In a torch weaver, a worm wheel swings ±15 degrees all day and must not rattle in its backlash. Your spring pushes it one way round: about 0.3 N m at mid-swing, never under 0.2 or over 0.45 N m.

Zero is the wheel's axis at the wheel's rear face. The cover's inner face is 7 mm behind it, and the spring has to fit between them. The shaft there is 17 mm thick. In assembly the spring is passed over a 19 mm bearing already on the shaft.

One end goes into a hole in the wheel, 1.7 mm across, 5.5 mm deep and 10.7 mm from the axis, with a 1 mm countersink. The other end pushes on the flat floor of the gear room, 21 mm below the axis, and may touch it up to 21 mm to the side, away from the worm. Apart from that end, stay within 20 mm of the axis. The room is greased. 300 a year.

A torsion coil round the shaft fits the flat 7 mm space. It is bent from one length of 1.6 mm spring wire, with both ends formed in the same piece, then plated and baked.

The mean diameter is 21 mm at mid-swing. Unloaded it is 22.1 mm, which leaves 20.5 mm inside to pass the 19 mm bearing. At 1.7 mm pitch, 2.75 turns take up 6.3 mm of the 7 mm.

Counting the leg as 0.13 turn and winding the spring 50 degrees at mid-swing, the torque is 206,000 × 1.6⁴ / (64 × 21 × 2.88) × 0.873 = 0.30 N m. Over ±15 degrees it runs from 0.21 to 0.40 N m, inside the limits. The highest bending stress is about 1,000 MPa; life at that stress is to be tested.

A 2 mm bend leads into a straight peg that enters the wheel's hole by 4.6 mm. The other end is a straight 25.5 mm leg that meets the floor about 19 mm to the side of the axis.

The program draws the spring unloaded, as it is to be bent: about 2.6 turns of 22.1 mm mean diameter at 1.79 mm pitch, with the leg turned back 50 degrees the way that opens the coil. Made to the shape that it has at mid-swing, it would not push at all there. Unloaded, the peg stands 11.2 mm from the coil's axis; winding draws it in to the hole's 10.7 mm. Anything from 48 to 58 degrees keeps the torque inside the limits. At 58 degrees, though, it reaches 0.44 N m and the bending stress nearly 1,200 MPa, so life is to be tested at that stress too.

CAD program (CadQuery, mm):

```python
"""Take-up spring, drawn unloaded. z points from the wheel to the cover, y down to the floor."""

import cadquery as cq

# Radius, coils and pitch are those at mid-swing, where the spring is wound by TAKE_UP_WIND degrees
TAKE_UP_R = 10.5
TAKE_UP_WIRE = 1.6
TAKE_UP_COILS = 2.75
TAKE_UP_PITCH = 1.7
TAKE_UP_WIND = 50
TAKE_UP_START, TAKE_UP_BEND, TAKE_UP_PEG, TAKE_UP_LEG = 25, 2, 3.5, 25.5


def take_up_path():
    """A peg for the wheel, a left-hand coil, and a leg that is wound back to rest on the gear room's floor."""
    opening = TAKE_UP_COILS / (TAKE_UP_COILS - TAKE_UP_WIND / 360)  # the same wire in fewer, wider turns
    free_r = TAKE_UP_R * opening
    start = cq.Location((0, 0, TAKE_UP_PITCH / 2), (0, 0, 1), TAKE_UP_START)
    helix = cq.Wire.makeHelix(TAKE_UP_PITCH * opening, TAKE_UP_COILS * TAKE_UP_PITCH, free_r, lefthand=True)
    turns = helix.moved(start).Edges()[0]
    knee = cq.Vector((start * cq.Location((free_r, TAKE_UP_BEND, -TAKE_UP_BEND))).toTuple()[0])
    heading = turns.tangentAt(1)
    leg = cq.Vector(heading.x, heading.y, 0).normalized() * TAKE_UP_LEG
    return [
        cq.Edge.makeLine(knee - cq.Vector(0, 0, TAKE_UP_PEG), knee),
        cq.Edge.makeTangentArc(knee, cq.Vector(0, 0, 1), turns.startPoint()),
        turns,
        cq.Edge.makeLine(turns.endPoint(), turns.endPoint() + leg),
    ]


edges = take_up_path()
path = cq.Wire.assembleEdges(edges)
spring = (
    cq.Workplane("XY", origin=edges[0].startPoint().toTuple())
    .circle(TAKE_UP_WIRE / 2)
    .sweep(path, transition="transformed")
)

result = spring
```
